In a robot tool changer, eight Ø9 balls are driven outward by a cam and pull the tool plate down. You design the piece that guides them and seats the plate. Datum: its face on the changer body.

The body centres it on a Ø29.96 collar, 4 mm high, and four M4 × 10 screws on radius 23.5 hold it. The ball centres lie at height 16. They move between radius 14.4 and 17.15 and must not fall out when the plate is off. The cam inside is up to Ø25.1.

The plate seats at height 6.5, between Ø54 and Ø58. Above that, a ring with a Ø38.2 bore passes over the piece. There is headroom to 27 mm. Pins of 4 mm stand on radius 31.5.

The balls push the piece off the body with 3.4 kN in all; 2.6 kN of it returns through the seat. Knocks add 33 N m. Chips and oil mist are about. Five are needed yearly.

Balls bear hard on the walls of their holes, so this piece is 42CrMo4, turned, drilled, hardened to 50 HRC and ground on its seats and nose.

The flange is Ø58 × 6.5 and sets the plate's height. The nose is Ø37.9, 0.3 under the ring's bore, so it leads the plate in without locating it. A 1.5 mm chamfer starts the entry.

Each ball hole is reamed, with a Ø8.8 mouth, and widened to Ø9.1 behind it. Balls go in from inside, and the mouth stops them at radius 17.15, so nothing needs staking.

The section through the holes keeps about 159 mm², so the balls' push gives 3,400 / 159 = 21 MPa. The M4 heads lie 0.2 below the seat in counterbores 4.2 deep. The corner under the nose and the one in the collar's recess have 0.6 mm radii for the quench.

The model, in CadQuery:

```python
"""Ball cage."""

from math import cos, hypot, radians, sqrt
import cadquery as cq

CLEAR = {1.6: 1.8, 3: 3.4, 4: 4.5, 5: 5.5, 6: 6.6, 8: 9}
COUNTERBORE = {4: 7.5, 5: 9.5, 6: 11, 8: 14}
GAP = 6.5
GUIDE_ANGLE = -114
BOLT_ANGLE = GUIDE_ANGLE + 45
COLLAR_D = 30
COLLAR_H = 4
CAGE_SCREW_R = 23.5
CAGE_SINK = 4.2
BALL_D, BALLS, BALL_HOLE, BALL_MOUTH, BALL_ROOM, BALL_H = 9, 8, 9.1, 8.8, 0.6, 16
CAM_D = 24
CAM_WEDGE = 8
BALL_R = CAM_D / 2 + BALL_D / 2 / cos(radians(CAM_WEDGE))
BALL_LIP = BALL_R + BALL_ROOM + sqrt(BALL_D ** 2 - BALL_MOUTH ** 2) / 2
CAGE_D, NOSE_D, NOSE_PLAY, CAGE_H, CAGE_BORE = 58, 38.2, 0.3, 23.5, 26  # the nose only leads the head in; the pins locate it
CAGE_ROOT = 0.6  # inside corners, rounded for the quench: the balls bear on the cage with the whole clamp, so it is hardened to 50 HRC
CAGE_OUT = [(CAGE_D, 0, 0.3), (CAGE_D, GAP, 0.2), (NOSE_D - NOSE_PLAY, GAP), (NOSE_D - NOSE_PLAY, CAGE_H, 1.5)]
CAGE_IN = [(COLLAR_D, 0, 0.5), (COLLAR_D, COLLAR_H + 0.2), (CAGE_BORE, COLLAR_H + 0.2, 0.3), (CAGE_BORE, CAGE_H, 0.3)]


def corners(contour, bore=False):
    """A contour's points (diameter, z), with its chamfers worked out."""
    points = []
    for k, (d, z, *edge) in enumerate(contour):
        if not edge:
            points.append((d, z))
            continue
        for n in (k - 1, k + 1):
            if 0 <= n < len(contour):
                share = edge[0] / hypot((contour[n][0] - d) / 2, contour[n][1] - z)
                points.append((d + (contour[n][0] - d) * share, z + (contour[n][1] - z) * share))
            else:
                points.append((d + edge[0] * (2 if bore else -2), z))
    return points


def turned(contour, bore=False):
    points = [(d / 2, z) for d, z in corners(contour, bore)]
    return (
        cq.Workplane("XZ")
        .polyline([(0, points[0][1]), *points, (0, points[-1][1])])
        .close()
        .revolve(360, (0, 0, 0), (0, 1, 0))
    )


def circles_at(body, z):
    """The body's round edges at a height, the smallest first."""
    return body.edges("%CIRCLE").filter(lambda e: abs(e.Center().z - z) < 1e-4).sort(lambda e: e.radius())


# the ball goes in from the bore; the narrower mouth keeps it when the head is off
way_start = CAGE_BORE / 2 - 1
way_plane = cq.Plane(origin=(way_start, 0, BALL_H), xDir=(0, 1, 0), normal=(1, 0, 0))
ball_way = (
    cq.Workplane(way_plane)
    .circle(BALL_HOLE / 2)
    .extrude(BALL_LIP - way_start)
    .union(cq.Workplane(way_plane).circle(BALL_MOUTH / 2).extrude(NOSE_D / 2 - way_start))
)

cage = turned(CAGE_OUT)
cage = circles_at(cage, GAP)[0].fillet(CAGE_ROOT)
cage = cage.cut(turned(CAGE_IN, bore=True))
cage = circles_at(cage, CAGE_IN[1][1])[-1].fillet(CAGE_ROOT)
cage = (
    cage.copyWorkplane(cq.Workplane("XY", origin=(0, 0, GAP)))
    .polarArray(CAGE_SCREW_R, BOLT_ANGLE, 360, 4)
    .cboreHole(CLEAR[4], COUNTERBORE[4], CAGE_SINK)
)
for k in range(BALLS):
    cage = cage.cut(ball_way.rotate((0, 0, 0), (0, 0, 1), k * 360 / BALLS))

result = cage
```
